- Each end of a gas spring has a steel eye that swings on a 35 mm pin between two iron lugs. This part sits on each side of the eye and keeps it central.
- The eye is 50 mm wide. A seal, 45 across, lies flush in each of its faces.
- The lugs' faces are as cast, 60 mm apart. Each side has a machined seat for this part, 42 across, with its floor (on one side the pin's shoulder) 4 mm behind the lug's face.
- Wanted play: 0.2 mm a side.
- The spring's thrust goes through the pin. Sideways there are about 300 N, in a crash stop.
- Slow swinging, greased, dusty. Goes in from between the lugs.
- 1,200 a year.

The eye rubs slowly on this ring under little load, so wear and seizing matter more than strength. Phosphor bronze runs well against a steel eye with old grease on it, and the ring is turned from bar.

The seats' floors are 60 + 8 = 68 mm apart. Taking off the eye's 50 and the play leaves 8.8 mm for each ring.

A 41.96 mm spigot centres it in the seat. The spigot is 6 long in a 4 deep seat, so the flange stands 2 mm off the raw casting and only machined faces set the play. The flange is 56 across. It covers the seal and bears on the steel outside it, up to the 0.5 chamfer on its rim: 785 mm², or 0.4 MPa at 300 N. The 35.2 bore clears the pin.

CAD program (FreeCAD, mm):

```python
"""Thrust ring."""

import FreeCAD as App
import Part
from FreeCAD import Vector

SLIP = 0.04
LUG_Y = (-314, -284, -224, -196)
PIN_D = 35
PIN_SHOULDER = 42
RING_SUNK, RING_SPIGOT, RING_FLANGE_D, END_PLAY = 4, 6, 56, 0.2  # the flanged thrust ring on each side of each eye of the balancer
BALANCER_Y, EYE_W = -254, 50


def steps_profile(steps, chamfer_by=0.5, inside=False):
    """The (radius, z) corners of a row of diameters, from low z to high, with both ends chamfered."""
    points = [(d / 2, z) for d, *span in steps for z in span]
    (r0, z0), (r1, z1), way = points[0], points[-1], chamfer_by if inside else -chamfer_by
    return [(r0 + way, z0), (r0, z0 + chamfer_by), *points[1:-1], (r1, z1 - chamfer_by), (r1 + way, z1)]


RING_T = LUG_Y[2] + RING_SUNK - BALANCER_Y - EYE_W / 2 - END_PLAY

outside = steps_profile([(PIN_SHOULDER - SLIP, 0, RING_SPIGOT), (RING_FLANGE_D, RING_SPIGOT, RING_T)])
inside = steps_profile([(PIN_D + 0.2, 0, RING_T)], inside=True)
points = [Vector(r, 0, z) for r, z in [*outside, *reversed(inside)]]
profile = Part.Face(Part.makePolygon([*points, points[0]]))

result = profile.revolve(Vector(0, 0, 0), Vector(0, 0, 1), 360)
Part.show(result)
```
